A servo gearbox steers the drive wheel of an autonomous forklift through this gear, which meshes with an external ring gear of 100 teeth, module 2.5, 20° pressure angle, at a centre distance of 150 mm. From the gear's lower clamping face upwards, the ring gear's teeth lie between 2 and 22 mm and the servo shaft's 25 mm shoulder is at 44 mm. The shaft is 20 mm in diameter, with a 6 mm key that stands 2.5 mm proud from 5 to 37 mm; a 30 mm washer clamps from below. Torque on the shaft is 30 N·m in normal steering and 80 N·m at peak, in both directions, in indoor dust. Yearly need: 300.

The centre distance leaves 300/2.5 - 100 = 20 teeth, a 50 mm pitch circle and a 5:1 reduction. At peak the teeth carry 80 N·m/25 mm = 3.2 kN. With a form factor of 0.32, 3,200/(20 × 2.5 × 0.32) gives 200 MPa at the root, which 42CrMo4 takes.

The teeth are 24 mm wide, 2 mm more than the ring gear on each side, so small height errors cost no contact. Thinned flanks on this gear provide 0.1 mm of the mesh's play.

Above the teeth a 36 mm hub runs up to the shaft's shoulder. It is smaller than the 43.75 mm root circle, so the hob runs out over it. The blank is turned, the keyway is broached through the full 44 mm, and the teeth are hobbed. About 9 mm of steel remains between keyway and tooth root.

The model, in CadQuery:

```python
"""Steering pinion."""

import math
import cadquery as cq

MODULE = 2.5
PINION_TEETH = 20
GEAR_W = 20
BACKLASH = 0.2
PINION_L = 44
SHAFT_D, KEY = 20, (6, 20, 3.5, 2.8)  # parallel key: width, length (not used here: this gear's key is 32 long), depth in the shaft and in the hub


def gear_outline(teeth):
    """Involute teeth, 20 degrees, with a tooth on +x."""
    pitch_r, alpha = MODULE * teeth / 2, math.radians(20)
    base, root, tip = pitch_r * math.cos(alpha), pitch_r - 1.25 * MODULE, pitch_r + MODULE
    middle = base + (tip - base) * 0.4

    def half_angle(r):
        phi = math.acos(min(base / r, 1))
        return (math.pi * MODULE / 2 - BACKLASH / 2) / (2 * pitch_r) + math.tan(alpha) - alpha - math.tan(phi) + phi

    def spot(r, k, side):
        turn = 2 * math.pi * k / teeth + side * half_angle(r)
        return r * math.cos(turn), r * math.sin(turn)

    gear = cq.Workplane("XY").moveTo(*spot(root, 0, -1))
    for k in range(teeth):
        gear = (
            gear.lineTo(*spot(base, k, -1))
            .threePointArc(spot(middle, k, -1), spot(tip, k, -1))
            .lineTo(*spot(tip, k, 1))
            .threePointArc(spot(middle, k, 1), spot(base, k, 1))
            .lineTo(*spot(root, k, 1))
        )
        if k < teeth - 1:
            gear = gear.lineTo(*spot(root, k + 1, -1))
    return gear.close()


def keyway():
    """The keyway of a hub, from z = 0 upward."""
    return cq.Workplane("XY").box(SHAFT_D / 2 + KEY[3], KEY[0], PINION_L, centered=(False, True, False))


pinion = (
    gear_outline(PINION_TEETH)
    .extrude(GEAR_W + 4)
    .faces(">Z")
    .workplane(origin=(0, 0, 0))
    .circle(18)
    .extrude(PINION_L - GEAR_W - 4)
    .faces(">Z")
    .workplane(origin=(0, 0, 0))
    .hole(SHAFT_D)
)
pinion = pinion.faces(">Z").edges().chamfer(0.5)
# the bore's rim is the only edge centred on the axis at the bottom
pinion = pinion.faces("<Z").edges(cq.selectors.NearestToPointSelector((0, 0, 0))).chamfer(0.5)

result = pinion.cut(keyway())
```
